- Plugs onto a SAS drive and holds 22 springs.
- Datum: drive's stop face, y into this part; z from the middle of the drive's guide channels (41.1 across, 2.2 high, 2 deep beyond the stop face, in arms 36.7 apart).
- Drive tongue: 33.39 wide, 4.9 long, z = -1 to 0.23. Bridge 4.71 wide at x = -5.08, up to z = 1.3. Underside pockets at x = -12.065, 3.175, 10.795 start 1.8 from its tip; they are 2.2 wide, 2.4 long and 0.25 deep.
- Springs: pitch 1.27, from x = -15.875 (seven) and -1.905 (fifteen). Roots 0.9 × 0.3, undersides z = 0.8, y = 9.5 to 11. Noses at y = 2.2, 0.46 wide; tips need a 37° rest through y = 1.03, z = 0.57. At x = 1.905 and 12.065, nose and rest sit 0.5 nearer the drive.
- Each presses 0.52 N, plus 1.34 N/mm; at most 0.23 mm extra lift.
- A pressed-in cover supports the roots. A moulded body grips the rear.
- Pull-off 10 to 25 N; 40 N through the body.
- 40 °C; V-0; 200,000 yearly.

The housing must find the tongue, hold it and protect the springs. It is PA6 V-0, moulded with a front slide for slot and windows and a rear slide for the spring passages. Webs between the root seats are only 0.35 mm, so the resin must flow well.

Pointed posts, 40.4 mm across, leave 0.35 mm of offset in the drive's channels. The slot's mouth catches 0.43 mm, so the tongue enters. A keyway 5 mm wide takes the bridge one way up only.

The slot is 1.5 mm high, and its roof stops a tilted tongue from overbending the springs.

Three bumps, 0.16 mm above the drafted floor, drop into the tongue's pockets. Over them 22 springs press with 22 × (0.52 + 0.16 × 1.34) = 16 N. On the 25° rear flank, at a friction of 0.25, that takes 16 × (tan 39° + 0.25) = 17 N to pull off.

Grooves 0.4 mm deep and 33 mm wide key the rear into the body: 1.5 MPa at 40 N.

The model, in FreeCAD:

```python
"""Receptacle housing. Here y runs toward the drive, whose stop face is at y = 19: the brief's y is 19 minus this y. x and z are as in the brief."""

import FreeCAD as App
import Part
from FreeCAD import Vector
from math import cos, radians, sin, tan

BODY_L = 14
PITCH = 1.27
PINS = {f"S{n}": (n - 13.5) * PITCH for n in range(1, 8)} | {f"P{n}": (n - 2.5) * PITCH for n in range(1, 16)}
EARTH_FIRST, STAGGER = ("P4", "P12"), 0.5  # these springs stand ahead of the others
KEY_X = (PINS["S7"] + PINS["P1"]) / 2
HOUSING_H, CORE_DRAFT, LEAD_IN = 4, 0.5, 0.3
FLANGE_L, LOCK_L, LOCK_DEPTH, LOCK_W = 1, 1, 0.4, 33  # grooves in which the body grips the flanges
TONGUE_L = 4.9
DETENT_X = (PINS["S4"], PINS["P5"], PINS["P11"])
DETENT_SETBACK = 1.8
MOUTH, SHROUD_W = 19, 35.4
SOCKET_REAR, BLOCK_W, SLOT_DEPTH = 8, 34.6, 5.1
SLOT_W, SLOT_H, SLOT_Z, ROOF_LEAD_IN = 33.65, 1.5, -1.1, 0.15
KEYWAY_W, KEYWAY_H, KEYWAY_LEAD_IN = 5, 2.55, 0.25
BUMP_W, BUMP_H = 1.6, 0.18
BUMP_L, BUMP_CREST, BUMP_ANGLE = 2.2, 0.3, 25
BUMP_CORE_W, BUMP_CORE_H, BUMP_CORE_Z, BAY_W, BAY_Z = 1.75, 0.4, -1.15, 2.2, -1.3
WINDOW_W, WINDOW_H, WINDOW_Z = 0.65, 0.55, 0.85
WINDOW_DEPTH, PASSAGE_W, PASSAGE_Z, PASSAGE_DRAFT, TIP_ROOM = 2, 0.84, -0.4, 0.75, 0.2
COVER_W, COVER_L, COVER_H, COVER_Z = 33.2, 1.5, 1.15, -0.6
HOLLOW_W, HOLLOW_L = 3, 1
POST_SPAN, POST_H, POST_AHEAD, POINT_L, POINT_SPAN, POINT_SCALE = 40.4, 1.8, 0.5, 1.3, 37.4, 0.25
BULGE_W, BULGE_H, PORT_PITCH, PORT_WINDOW, PORT_Z = 6.6, 0.7, 0.8, 0.4, -1.9
PORT_DEPTH = 2  # a 22-pin adapter has no contacts in the second port; its cavities end blind
POST_TIP, COVER_END = MOUTH + POST_AHEAD + POINT_L, SOCKET_REAR + COVER_L
BUMP_FOOT = MOUTH - TONGUE_L + DETENT_SETBACK  # the edge of the pocket in a tongue that is right home
BUMP_TOP = (BUMP_FOOT + BUMP_H / tan(radians(BUMP_ANGLE)), SLOT_Z + BUMP_H)
BOARD_TOP = 0.8
STRIP_T = 0.3
TAIL_L = 1.6
ROOT_L = 1.5
ROOT_W = 0.9
SEAT_PLAY = 0.02
BEAM_ANGLE = 7
BEAM_RUN = 7.5
RAMP_ANGLE = 37
RAMP_L = 1.1


def across(y, corners):
    """The closed outline through corners (x, z) in the x-z plane at y."""
    return Part.makePolygon([Vector(x, y, z) for x, z in corners + corners[:1]])


def bar(x, z, width, height, start, end):
    """A box centred on x and standing on z, between y = start and y = end."""
    return Part.makeBox(width, abs(end - start), height, Vector(x - width / 2, min(start, end), z))


def drafted_bar(x, z, width, height, start, end, draft):
    """A bar whose four sides draw in from y = start to y = end."""
    d = abs(end - start) * tan(radians(draft))
    a = (x - width / 2, x + width / 2, z, z + height)
    b = (a[0] + d, a[1] - d, a[2] + d, a[3] - d)
    if end < start:
        start, end, a, b = end, start, b, a
    return Part.makeWedge(a[0], start, a[2], b[2], b[0], a[1], end, a[3], b[3], b[1])


def spring_path(ahead):
    """The strip's middle line (y, z) as it sits: tail and root, the beam, and the ramp beyond its nose."""
    knee, z = TAIL_L + ROOT_L + ahead, STRIP_T / 2
    nose_y, nose_z = knee + BEAM_RUN, z - BEAM_RUN * tan(radians(BEAM_ANGLE))
    ramp = radians(RAMP_ANGLE)
    return [(0, z), (knee, z), (nose_y, nose_z), (nose_y + RAMP_L * cos(ramp), nose_z + RAMP_L * sin(ramp))]


def spring_tip(ahead):
    """The lower edge (y, z) of the ramp's end."""
    (y, z), ramp = spring_path(ahead)[-1], radians(RAMP_ANGLE)
    return y + STRIP_T / 2 * sin(ramp), z - STRIP_T / 2 * cos(ramp)


def lock_grooves(y):
    z = HOUSING_H / 2 - LOCK_DEPTH
    return [bar(0, bottom, LOCK_W, LOCK_DEPTH, y, y + LOCK_L) for bottom in (z, -HOUSING_H / 2)]


def post_section(x, scale=1):
    """Corners of a post's section, centred on x, with its outer corners chamfered."""
    w, h = (POST_SPAN - SHROUD_W) / 4, POST_H / 2
    corners = [(-w, -h), (w - LEAD_IN, -h), (w, LEAD_IN - h), (w, h - LEAD_IN), (w - LEAD_IN, h), (-w, h)]
    return [(x + scale * u, scale * v) for u, v in corners]


def receptacle_blank():
    """The receptacle housing's outer shape, without its hollows."""
    # Pointed guide posts; their full section enters the drive's channels before its tongue meets the mouth
    foot = across(MOUTH + POST_AHEAD, post_section((POST_SPAN + SHROUD_W) / 4))
    point = across(POST_TIP, post_section(POINT_SPAN / 2, POINT_SCALE))
    tip = Part.makeLoft([point, foot], True)
    post = Part.Face(foot).extrude(Vector(0, BODY_L - MOUTH - POST_AHEAD, 0)).fuse(tip)
    # Shroud, with the second port's bulge underneath
    shroud = bar(0, -HOUSING_H / 2, SHROUD_W, HOUSING_H, BODY_L, MOUTH)
    shroud = shroud.makeChamfer(LEAD_IN, [e for e in shroud.Edges if e.BoundBox.YLength > 1])
    bulge = bar(KEY_X, -HOUSING_H / 2 - BULGE_H, BULGE_W, BULGE_H, BODY_L, MOUTH)
    # Rear block
    block = bar(0, -HOUSING_H / 2, BLOCK_W, HOUSING_H, SOCKET_REAR, BODY_L)
    blank = shroud.fuse(bulge).fuse(post).fuse(post.mirror(Vector(0, 0, 0), Vector(1, 0, 0))).fuse(block)
    return blank.cut(lock_grooves(COVER_END + FLANGE_L)).removeSplitter()


def rear_core(width, height, z, draft, end, corner, angle):
    """A hollow that runs from the cover's pocket to y = end; its floor rises at an angle through corner (y, z)."""
    core = drafted_bar(0, z, width, height, COVER_END, end, draft)
    above_floor = Part.makeBox(30, 30, 15, Vector(-15, -15, 0))
    above_floor = above_floor.rotated(Vector(0, 0, 0), Vector(1, 0, 0), angle).translated(Vector(0, *corner))
    return core.common(above_floor)


def passage(ahead):
    """Room for one spring; the ramp's end rests on its slope, preloaded and out of the tongue's way."""
    y, z = spring_tip(ahead)
    tip = (SOCKET_REAR - TAIL_L + y, BOARD_TOP + z)
    return rear_core(PASSAGE_W, BOARD_TOP + STRIP_T - PASSAGE_Z, PASSAGE_Z, PASSAGE_DRAFT, tip[0] + TIP_ROOM, tip, RAMP_ANGLE)


def passages():
    plain, earth = passage(0), passage(STAGGER)
    return [(earth if pin in EARTH_FIRST else plain).translated(Vector(x, 0, 0)) for pin, x in PINS.items()]


def bump_cores():
    """Holes from the rear, through which the detents' flanks are formed."""
    core = rear_core(BUMP_CORE_W, BUMP_CORE_H, BUMP_CORE_Z, CORE_DRAFT, BUMP_TOP[0], BUMP_TOP, BUMP_ANGLE)
    return [core.translated(Vector(x, 0, 0)) for x in DETENT_X]


def cover():
    """A bar, with a ridge under each spring's root and a foot behind each detent's hole."""
    body = bar(0, COVER_Z, COVER_W, COVER_H, SOCKET_REAR, COVER_END)
    ridges = [bar(x, 0, PASSAGE_W, BOARD_TOP, SOCKET_REAR, COVER_END) for x in PINS.values()]
    feet = [bar(x, BAY_Z, BAY_W, -BAY_Z, SOCKET_REAR, COVER_END) for x in DETENT_X]
    return body.multiFuse(ridges + feet).removeSplitter()


def keyway_shoulder():
    """What the slot leaves standing beside the keyway, on its +x side; the draft rounds its corner toward the rear."""
    x, z, end = KEY_X + KEYWAY_W / 2, SLOT_Z + SLOT_H, MOUTH - SLOT_DEPTH
    d = SLOT_DEPTH * tan(radians(CORE_DRAFT))
    top = z + KEYWAY_H
    shelf = Part.makeWedge(x, end, z - d, z, x, x + SLOT_W, MOUTH, top, top, x + SLOT_W)
    corner = Vector(x, MOUTH, z)
    flank = Part.Face(Part.makePolygon([corner, Vector(x, end, z), Vector(x - d, end, z), corner]))
    side = flank.extrude(Vector(0, 0, KEYWAY_H))
    rounding = flank.revolve(corner, Vector(0, -1, 0), 90)
    return shelf.fuse(side).fuse(rounding)


socket = receptacle_blank()

# Slot, with a keyway for the drive's bridge; its roof keeps the springs from being overbent
shoulder = keyway_shoulder()
slot = (
    drafted_bar(0, SLOT_Z, SLOT_W, KEYWAY_H, MOUTH, MOUTH - SLOT_DEPTH, CORE_DRAFT)
    .cut(shoulder)
    .cut(shoulder.mirror(Vector(KEY_X, 0, 0), Vector(1, 0, 0)))
)
slot_lead_in = drafted_bar(
    0,
    SLOT_Z - LEAD_IN,
    SLOT_W + 2 * LEAD_IN,
    LEAD_IN + SLOT_H + ROOF_LEAD_IN,
    MOUTH,
    MOUTH - 2 * LEAD_IN,
    45,
)
keyway_lead_in = drafted_bar(
    KEY_X,
    SLOT_Z,
    KEYWAY_W + 2 * KEYWAY_LEAD_IN,
    KEYWAY_H + ROOF_LEAD_IN,
    MOUTH,
    MOUTH - 2 * KEYWAY_LEAD_IN,
    45,
)
socket = socket.cut(slot).cut(slot_lead_in).cut(keyway_lead_in)

# Three detents; the springs press the tongue down, so that its pockets drop over the steeper flanks
y, z = BUMP_TOP
profile = [(BUMP_FOOT, SLOT_Z), (BUMP_FOOT + BUMP_L, SLOT_Z), (y + BUMP_CREST, z), (y, z), (BUMP_FOOT, SLOT_Z)]
bump = Part.Face(Part.makePolygon([Vector(-BUMP_W / 2, u, v) for u, v in profile])).extrude(Vector(BUMP_W, 0, 0))
for x in DETENT_X:
    socket = socket.fuse(bump.translated(Vector(x, 0, 0)))
socket = socket.removeSplitter()

# Pocket for the rear cover, and over it a T-shaped seat for each root
seats = [bar(x, BOARD_TOP, ROOT_W + SEAT_PLAY, STRIP_T, SOCKET_REAR, COVER_END) for x in PINS.values()]
socket = socket.cut(cover()).cut(seats)
for core in passages() + bump_cores():
    socket = socket.cut(core)

# Hollow between the two rows, in which the vestige of the cover's gate stands free
hollow = bar(KEY_X, COVER_Z, HOLLOW_W, COVER_H, COVER_END, COVER_END + HOLLOW_L)

# Windows into which the springs' tips lift
windows = [bar(x, WINDOW_Z, WINDOW_W, WINDOW_H, MOUTH, MOUTH - WINDOW_DEPTH) for x in PINS.values()]

# Cavities of the second port, S8 to S14
port = [
    bar(KEY_X + n * PORT_PITCH, PORT_Z - PORT_WINDOW / 2, PORT_WINDOW, PORT_WINDOW, MOUTH, MOUTH - PORT_DEPTH)
    for n in range(-3, 4)
]

result = socket.cut(hollow).cut(windows).cut(port).removeSplitter()
Part.show(result)
```
